The power stage on a robot joint's drive board, a three-phase bridge rated at 24 A, needs a path for its heat. Please design the part under the board that takes it up and leads it to four brass posts, which stand on the motor's end plate. It is needed 2,000 times a year.

Coordinates are from the joint's axis. The posts stand at 53.7 mm radius on the diagonals; M3 studs from above screw into their ends. A soft pad 40 mm wide presses on the part from y = 32.5 to 54. The room is a round cap of about 69 mm radius. Wires drop past the board at x = 58.8, y = 61 and y = −59, and must not rub. An encoder 62 mm across sits below on the axis; with the board removed, a fitter must be able to lift it out past this part.

Heat has to travel sideways from the pad to the posts, so the plate is 3.04 mm aluminium sheet. A 1 mm sheet would have three times the resistance along that way. I use 5052-H32, laser cut flat, with no bends.

The outline is a circle of 62 mm radius with flats at 58 mm on three sides, where the wires drop. The fourth side stays round and keeps its metal.

A 64 mm hole in the middle clears the encoder by 1 mm all round. That leaves the pad its full footing, since the pad begins 0.5 mm outside the hole's edge.

Four 3.2 mm holes fit closely over the M3 studs. The plate lies flat on the ends of the posts, which is where the heat crosses.

CAD program (CadQuery, mm):

```python
"""Large heat plate. Takes the bridge's heat through the gap pad, and leads it down the four standoffs to the rear flange and the housing."""

import cadquery as cq

HEAT_PLATE = 3.04  # under the large and medium boards
POSTS = (45, 135, 225, 315)  # standoffs, bracket arms and cap screws

post_r = 53.7
reader = 31  # encoder: outer radius
r, flat = 62, 58  # board: radius, its flat

outline = (
    cq.Workplane("XY")
    .center(flat - r - 1, 0)
    .rect(2 * r + 2, 2 * flat)
    .extrude(HEAT_PLATE)
)

plate = (
    cq.Workplane("XY")
    .circle(r)
    .circle(reader + 1)
    .polarArray(post_r, POSTS[0], 360, len(POSTS))
    .circle(1.6)
    .extrude(HEAT_PLATE)
    .intersect(outline)
)

result = plate
```
